- Links a crank pin to the ram pin above it, 220 mm between centres. The ram cuts downward, so the rod pulls.
- Both eyes take bronze bushes 48 mm outside, with a ring groove round their middle and holes to the bore.
- The crank pin's shoulders stand 30 mm apart.
- Crank: 90 mm radius, 120 rpm. The rod swings ±24°. For shorter strokes the radius is set down to 10 mm.
- Pull: 3.2 kN when cutting (2.9 / cos 24°), 6.0 kN at the motor's peak (540 N·m / 90 mm, mid-stroke), 54 kN at the shortest stroke (540 N·m / 10 mm).
- Oil for both bushes drips from the chamber's roof, above the ram pin and the rod's middle.
- A hatch on the right admits an oil gun. At the bottom of the stroke it spans 10 to 170 mm above the crank pin.
- Room: 73 mm above the ram pin at the top of the stroke, narrowing to 40 mm each side; 138 mm round the crank's centre.
- 100 a year.

One drip from above has to oil two bushes on a swinging rod. A cup there is 50 mm long, 20 wide and 10 deep. Its rim is 40 mm above the ram pin and swings 2 × 40 × sin 24° = 33 mm, so the drip always falls inside. A felt wick in the cup holds the oil against the rod's throw.

A 6 mm gun-drilled way leads down from the cup. The oil passes round the upper bush in its groove and stands in the shank over the lower one. A tapped hole for an oil nipple, 50 mm above the crank pin, faces the hatch at the bottom of the stroke.

The rod is milled from C45 flat bar, 29.6 mm thick, which leaves 0.2 mm of float at each side. Its eyes are 70 mm across, with 11 mm of steel round the bushes and 6 mm under the cup.

The shortest stroke can pull hardest. Its 54 kN puts a mean 83 MPa on the steel beside a bush (2 × 11 × 29.6 mm). Half of it puts 113 MPa on the steel over the ram pin, where the cup and the oil way leave 238 mm². C45 yields at about 300 MPa.

The part in FreeCAD (millimetres):

```python
"""Connecting rod.

The origin is the crank pin's centre, on the rod's front face. x points down, so the ram pin lies at x = -220; y points left, away from the hatch.
"""

import math
import FreeCAD as App
import Part
from FreeCAD import Vector

X, Y, Z = Vector(1, 0, 0), Vector(0, 1, 0), Vector(0, 0, 1)

OIL_PORT = 8
OIL_GALLERY = 6
OIL_HOLE = 4
ROD_L = 220
BUSH_D = 48
ROD_EYE = 70
ROD_SHANK = 40
ROD_Y = (820, 850)
ROD_FLOAT = 0.2
ROD_CUP, ROD_CUP_WALL, ROD_CUP_TOP, ROD_CUP_R, ROD_NIPPLE_UP = (50, 20, 10), 4, 40, 6, 50  # the cup is longer than its swing of 33 under the drip


def drill(point, way, d, depth):
    return Part.makeCylinder(d / 2, depth, point, way)


def tapped(point, way, d, depth, pitch):
    return [drill(point, way, d, depth), drill(point, way, d - pitch, depth + 2 * pitch)]


ROD_T = ROD_Y[1] - ROD_Y[0] - 2 * ROD_FLOAT
ROD_CUP_SPAN = (-ROD_L - ROD_CUP_TOP, ROD_CUP[2] - ROD_L - ROD_CUP_TOP)
ROD_OIL_MOUTH, ROD_OIL_WAY = Vector(ROD_CUP_SPAN[1], 0, ROD_T / 2), ROD_L + ROD_EYE / 4  # the oil passes round the upper bush, and stands in the shank over the lower
ROD_NIPPLE, NIPPLE_DEPTH = Vector(-ROD_NIPPLE_UP, -ROD_SHANK / 2, ROD_T / 2), 8  # it faces the hatch at the bottom of the stroke: an oil gun floods the crank pin's bush


def neck(eye, way, side, flat, r):
    """The start, middle and end of the fillet from an eye to a flat at a distance from the rod's axis."""
    reach = ROD_EYE / 2 + r
    centre = Vector(way * math.sqrt(reach ** 2 - (flat + r) ** 2), side * (flat + r), 0)
    on_eye = centre * (ROD_EYE / 2 / reach)
    on_flat = centre - Y * (side * r)
    inward = (on_eye - centre) + (on_flat - centre)
    between = centre + inward * (r / inward.Length)
    return [eye + p for p in (on_eye, between, on_flat)]


def flank(side):
    """One side of the outline, from the lower eye to the end of the cup."""
    cup_y = ROD_CUP[0] / 2 + ROD_CUP_WALL
    top = neck(eyes[0], -1, side, ROD_SHANK / 2, 25)
    bottom = neck(eyes[1], 1, side, ROD_SHANK / 2, 25)
    cup = neck(eyes[1], -1, side, cup_y, 10)
    end = Vector(ROD_CUP_SPAN[0], side * cup_y, 0)
    curves = [
        Part.Arc(*top),
        Part.LineSegment(top[2], bottom[2]),
        Part.Arc(*bottom),
        Part.Arc(bottom[0], eyes[1] + Y * (side * ROD_EYE / 2), cup[0]),
        Part.Arc(*cup),
        Part.LineSegment(cup[2], end),
    ]
    return top[0], curves, end


def rod_cup():
    length, width, depth = ROD_CUP
    box = Part.makeBox(depth, length, width, Vector(ROD_CUP_SPAN[0], -length / 2, ROD_T / 2 - width / 2))
    corners = [e for e in box.Edges if math.isclose(e.BoundBox.XLength, depth, abs_tol=0.01)]
    return box.makeFillet(ROD_CUP_R, corners)


eyes = [Vector(0, 0, 0), Vector(-ROD_L, 0, 0)]
start_a, flank_a, end_a = flank(1)
start_b, flank_b, end_b = flank(-1)
curves = flank_a + flank_b + [
    Part.Arc(start_b, Vector(ROD_EYE / 2, 0, 0), start_a),
    Part.LineSegment(end_a, end_b),
]
shape = Part.Wire(Part.sortEdges([c.toShape() for c in curves])[0])
rod = Part.Face(shape).extrude(Z * ROD_T)

cuts = [drill(eye, Z, BUSH_D, ROD_T) for eye in eyes]
cuts.append(rod_cup())
cuts.append(drill(ROD_OIL_MOUTH, X, OIL_GALLERY, ROD_OIL_WAY))
cuts += tapped(ROD_NIPPLE, Y, OIL_PORT, NIPPLE_DEPTH, 1)
cuts.append(drill(ROD_NIPPLE, Y, OIL_HOLE, ROD_SHANK / 2))
for tool in cuts:
    rod = rod.cut(tool)

result = rod.removeSplitter()
Part.show(result)
```
